The lid covers the wiring on top of a drone's lithium pack and bears its straps. The pack's top is a card-covered plastic holder, 68.6 × 136.4 mm with 11 mm corners; take its centre as origin, y aft and z up. On it lie a 6.4 mm lead that runs aft at x = 6, its bared 4 mm end at x = 7.5 with the tip at y = −58.9 and 3.3 mm high, the bared 4 mm end of a second one at the rear edge near x = −7.5, thin wires between x = −14 and 20, and two fuses that stand 3.5 mm high around (−11, −23). None of these may be pressed. A shrunk sleeve goes over lid and pack, and two 20 mm straps cross on top of it at y = −16 and 26, drawn tight by hand to about 50 N. The cells can reach 70 °C, and a fault must not feed a fire. One per pack makes 10,000 a year.

The strap pull has to reach the holder without touching leads or fuses. I make a shallow roof, moulded in PA6 of V0 grade because it lies directly over lithium cells.

It rises 8.8 mm to a narrow ridge and slopes down to the pack's long edges. The straps and the shrunk sleeve therefore meet no sharp step. The wall is 1.2 mm at the ridge, which leaves 7.6 mm under it for the 6.4 mm lead, and 1.5 to 2.5 mm on the slopes.

A broad edge, about 3 mm wide, rests on the pack's rim. A 1.2 mm spine runs down the middle, beside the long lead. Together they carry the straps' push, and without the spine the thin ridge could sag onto that lead, which has 1.2 mm above it.

That lead's bared end sets where the ridge starts, and the lead itself sets its height. With a ridge 1 mm lower that started 2 mm further aft, the front slope's inside would be 3.4 mm high at the tip, 0.1 mm above the metal, and moulding and soldering vary by more than that. Such a ridge would also leave only 0.2 mm over the lead, which the lead's diameter and the moulding can use up. With `RIDGE_START` at 11 and `RIDGE_H` at 8, the slope's inside is 4.8 mm high at the tip, which makes the gap 1.5 mm, and the lead has its 1.2 mm.

The lid stops 6 mm short of the pack's rear and is open there, so the leads come out without a hole to thread. That open end and the open underside let one core form the whole inside.

The model, in CadQuery:

```python
"""Pack lid. Takes the straps' pull to the upper holder, by its edge and its spine; fuses and wires lie free under it.
z = 0 is the underside of the sleeved pack, 73.3 mm below the pack's top, on which the lid rests."""

import math
import cadquery as cq

PLATE_T, ARM_T = 3, 8
Z_BELLY = 58
Z_ARM = Z_BELLY + PLATE_T
Z_DECK = Z_ARM + ARM_T
Z_CLAMP = Z_DECK + PLATE_T
SHORT_POST = 26
Z_TOP = Z_CLAMP + SHORT_POST
Z_ROOF = Z_TOP + PLATE_T
CELL_H = 70
CELL_PITCH = 22.6
COLUMNS = 3
ROWS = 6
HOLDER_FLOOR = 1
HOLDER_R = 11
PACK_W = COLUMNS * CELL_PITCH + 0.8
PACK_L = ROWS * CELL_PITCH + 0.8
CARD_T = 0.5
FILM_T = 0.3
PAD_T = 1.5
Z_PACK = Z_ROOF + PAD_T
Z_CELL = Z_PACK + FILM_T + CARD_T + HOLDER_FLOOR
Z_LINK = Z_CELL + CELL_H
Z_LID = Z_LINK + HOLDER_FLOOR + CARD_T
LID_EDGE, LID_SEAT, LID_WALL, LID_SPINE, LID_END = 0.8, 3, 1.2, 1.2, PACK_L / 2 - 6
PACK_H = Z_LID - Z_PACK + LID_EDGE + FILM_T
RIDGE_H = 8
RIDGE_W = 22
RIDGE_START = 11
RIDGE_OVERHANG = 4
DRAFT = 1


def lean(depth, angle=DRAFT):
    return depth * math.tan(math.radians(angle))


def level(z, width, front, back, radius, inset):
    """A level outline with rounded corners, centred across the craft and drawn in by the inset."""
    x, y0, y1, r = width / 2 - inset, front + inset, back - inset, radius - inset
    return (
        cq.Workplane("XY", origin=(0, 0, z))
        .moveTo(r - x, y0)
        .lineTo(x - r, y0)
        .tangentArcPoint((r, r))
        .lineTo(x, y1 - r)
        .tangentArcPoint((-r, r))
        .lineTo(r - x, y1)
        .tangentArcPoint((-r, -r))
        .lineTo(-x, y0 + r)
        .tangentArcPoint((r, -r))
        .close()
        .val()
    )


def eaves(z, inset):
    width, end, radius = PACK_W + 2 * FILM_T, PACK_L / 2 + FILM_T, HOLDER_R + FILM_T
    return level(z, width - 2.4, 1.2 - end, end - 1.2, radius, inset)


def ridge(inset):
    """The top of the sleeve, which rises in a ridge over the leads."""
    end = PACK_L / 2 + FILM_T
    return level(PACK_H + RIDGE_H - inset, RIDGE_W, RIDGE_START - end, end + RIDGE_OVERHANG, 6, inset)


def lid_body(wires):
    return cq.Workplane(obj=cq.Solid.makeLoft(wires, True))


low = Z_LID - Z_PACK
outside = lid_body([eaves(low, FILM_T), eaves(PACK_H - FILM_T, FILM_T), ridge(FILM_T)])
room = lid_body([eaves(low, FILM_T + LID_SEAT), ridge(FILM_T + LID_WALL)])

# The spine widens as it rises
spine_w, spine_h = LID_SPINE - 2 * lean(RIDGE_H), PACK_H + RIDGE_H - low
spine_front, spine_back = -PACK_L / 2, LID_END - 3
spine_l = spine_back - spine_front
spine = (
    cq.Workplane("XY", origin=(0, (spine_front + spine_back) / 2, low))
    .rect(spine_w, spine_l)
    .workplane(offset=spine_h)
    .rect(spine_w + 2 * lean(spine_h), spine_l + 2 * lean(spine_h))
    .loft(ruled=True)
)

# Ends short of the pack's rear, where the leads come out
rear = (
    cq.Workplane("YZ")
    .polyline([
        (LID_END + lean(10, 5), low - 10),
        (PACK_L, low - 10),
        (PACK_L, low + 20),
        (LID_END - lean(20, 5), low + 20),
    ])
    .close()
    .extrude(PACK_W, both=True)
)

result = outside.cut(room.cut(spine)).cut(rear)
```
